In a servo's folded gear train, this wheel takes its drive low down and must deliver it higher up, over a fixed post. Zero is the underside of its teeth.

- Driver: a steel pinion of 12 teeth, module 0.3, 20 degrees, shift +0.4, 8.85 mm away, reaching up to +1.6 mm.
- Post: 7.2 mm across, on the wheel's own axis, with its top at +2.7 mm.
- Driven pinion: 12 teeth of the same form, standing on the post. Its teeth are turned down to 3.8 mm from +2.7 to +5.3 mm for this wheel to hold. It runs on a fixed pin and guides the wheel.
- Keep clear of a wheel whose top is at -0.3 mm, two screw heads under this wheel with their tops at -0.2 mm, a 5.8 mm pinion 8.85 mm away from +1.85 mm up, and a wheel above +6.1 mm.

It carries up to 0.16 N m at stall and 1,500 rpm, greased. Quantity: 3,000 a year.

The post stands where a normal hub would be, so the wheel becomes a cup turned upside down over it. The bore is 7.8 mm, 0.3 mm clear of the post all round. The cup's roof starts at 2.9 mm, 0.2 mm above the post, so only the pinion rubs there.

The centre distance gives 2 x 8.85 / 0.3 - 12 = 47 teeth, with a shift of -0.4 to match the driver. Stall puts 0.16 / 0.00705 = 23 N on a face of 1.5 mm. Phosphor bronze runs well against the steel pinion in grease. It is the softer of the pair, so wear falls here.

The cup is 9.4 mm outside, for a 0.8 mm wall, and passes the neighbouring pinion by 1.25 mm. Above it a 6.4 mm neck rises to 5.3 mm.

The neck has a broached, toothed socket, pressed lightly onto the pinion's shortened teeth. The teeth carry the torque, so the grip needn't. The blank is turned, then broached and hobbed.

CAD program (FreeCAD, mm):

```python
"""Second wheel."""

import math

import FreeCAD as App
import Part
from FreeCAD import Vector


class Gear:
    def __init__(self, module, teeth, shift, tip_d, backlash=0.01, angle=20):  # backlash comes off each gear's teeth
        self.module = module
        self.teeth = teeth
        self.shift = shift
        self.tip_d = tip_d
        self.backlash = backlash
        self.angle = angle


SECOND_WHEEL = Gear(0.3, 47, -0.4, 14.45)
SECOND_PINION = Gear(0.3, 12, 0.4, 4.4)
PRESS = 0.015
FINE_LEAD_IN = 0.15
SECOND_Z = 27.2
SECOND_WHEEL_Z = 24.5
SECOND_FACE = 1.5
SECOND_STUB = 2.6
SECOND_STUB_D = 3.8
CUP_D, CUP_H, CUP_BORE, CUP_DEEP, CUP_NECK_D = 9.4, 3.9, 7.8, 2.9, 6.4  # the second wheel's tall hub


def polar(r, degrees):
    return Vector(r * math.cos(math.radians(degrees)), r * math.sin(math.radians(degrees)), 0)


def root_d(gear):
    return gear.module * (gear.teeth - 2.5 + 2 * gear.shift)


def toothed(gear, tip_d=None, bore=None, tight=0):
    """An involute gear's outline with round roots and a tooth on +X; tip_d and bore cut the teeth short."""
    angle, pitch_r, step = math.radians(gear.angle), gear.module * gear.teeth / 2, 360 / gear.teeth
    base_r, low, high = pitch_r * math.cos(angle), (bore or root_d(gear)) / 2, (tip_d or gear.tip_d) / 2
    foot = low if bore else max(low + 0.4 * gear.module, base_r)
    thick = gear.module * (math.pi / 2 + 2 * gear.shift * math.tan(angle)) - gear.backlash - tight

    def half(r):
        slope = math.acos(min(base_r / r, 1))
        return math.degrees(thick / 2 / pitch_r + math.tan(angle) - angle - math.tan(slope) + slope)

    def flank(points):
        curve = Part.BSplineCurve()
        curve.interpolate(points)
        return curve.toShape()

    radii = [foot + (high - foot) * share for share in (0, 0.25, 0.6, 1)]
    edges = []
    for at in (k * step for k in range(gear.teeth)):
        edges.append(flank([polar(r, at - half(r)) for r in radii]))
        edges.append(Part.Arc(*(polar(high, at + k * half(high)) for k in (-1, 0, 1))).toShape())
        edges.append(flank([polar(r, at + half(r)) for r in reversed(radii)]))
        edges.append(Part.Arc(polar(foot, at + half(foot)), polar(low, at + step / 2), polar(foot, at + step - half(foot))).toShape())
    return Part.Face(Part.Wire(edges))


def socket_bore(pinion):
    """The drilled hole from which a wheel's toothed socket is broached."""
    return round((root_d(pinion) + pinion.module) * 20) / 20


def socket(pinion, stub_d):
    """The toothed hole of a wheel, tight on its pinion's shortened teeth."""
    return toothed(pinion, stub_d - PRESS, socket_bore(pinion), tight=0.01)


def lead_in(d, size, way=1):
    """The chamfer at the mouth of a bore that runs up from z = 0, or down if way is -1."""
    return Part.makeCone(d / 2 + size, d / 4, d / 4 + size, Vector(0, 0, 0), Vector(0, 0, way))


def make_second_wheel():
    """Its hollow hub reaches up over the post and holds the driven pinion that stands there"""
    top = SECOND_Z + SECOND_STUB - SECOND_WHEEL_Z
    wheel = toothed(SECOND_WHEEL).extrude(Vector(0, 0, SECOND_FACE))
    wheel = wheel.fuse(Part.makeCylinder(CUP_D / 2, CUP_H)).removeSplitter()
    wheel = wheel.fuse(Part.makeCylinder(CUP_NECK_D / 2, top)).removeSplitter()
    wheel = wheel.cut(Part.makeCylinder(CUP_BORE / 2, CUP_DEEP))
    wheel = wheel.cut(socket(SECOND_PINION, SECOND_STUB_D).extrude(Vector(0, 0, top)))
    wheel = wheel.cut(lead_in(socket_bore(SECOND_PINION), FINE_LEAD_IN, -1).translated(Vector(0, 0, top)))
    return wheel


result = make_second_wheel()
Part.show(result)
```
